Needed: a closure for each end of a welded box beam that carries a gripper under a hoist.

The beam's bottom plate and top sheet are both 628 mm long and 200 mm wide, with 8 mm corner radii and 71 mm clear height between them. Two 4 mm webs run lengthwise, their outer faces 80 mm either side of the middle line, and stop 4 mm short of the plates' ends.

The closure must:

- tie top and bottom together at the end and round both corners, flush with the plates' edges
- keep the beam's end square during welding; the lift itself, 9.8 kN, goes through the webs
- leave no sharp corner at head height
- leave the beam's inside open to paint

Four a year, indoors, above a wash tank.

A flat plate would close the end but leave the overhangs outside the webs open at the sides. I fold one strip of 4 mm S235 into a U instead. Its back closes the end, and its legs run 52 mm along both sides, so it stands by itself for welding and holds both plates square.

It is 200 mm over the legs and 71 mm high, the full gap. The 4 mm thickness fills the space that the webs leave. An inside radius of 6 mm gives 10 mm outside, close to the plates' own corners, with no edge to strike.

Two 48 mm holes in the back, 42 mm either side of the middle, let paint in. They leave 11.5 mm of metal above and below, and end 24 mm before the bends, so folding doesn't distort them. Laser and press brake do all of it.

The part in CadQuery (millimetres):

```python
"""Beam end."""

import cadquery as cq

BEAM_W = 200
BEAM_H = 85
BEAM_SOLE_T = 10
BEAM_T = 4
BEAM_WEB_H = BEAM_H - BEAM_SOLE_T - BEAM_T
BEAM_HOLE = 48
BEAM_END_HOLES = 42
BEAM_END_LEG = 52
SHEET_R = 6

inside = (
    cq.Workplane("XY", origin=(-BEAM_END_LEG, 0, 0))
    .box(BEAM_END_LEG - BEAM_T, BEAM_W - 2 * BEAM_T, BEAM_WEB_H, centered=(False, True, True))
    .edges("|Z and >X")
    .fillet(SHEET_R)
)

end = (
    cq.Workplane("XY", origin=(-BEAM_END_LEG, 0, 0))
    .box(BEAM_END_LEG, BEAM_W, BEAM_WEB_H, centered=(False, True, True))
    .edges("|Z and >X")
    .fillet(SHEET_R + BEAM_T)
    .cut(inside)
    .copyWorkplane(cq.Workplane("YZ"))
    .pushPoints([(-BEAM_END_HOLES, 0), (BEAM_END_HOLES, 0)])
    .hole(BEAM_HOLE, 2 * BEAM_T)
)

result = end
```
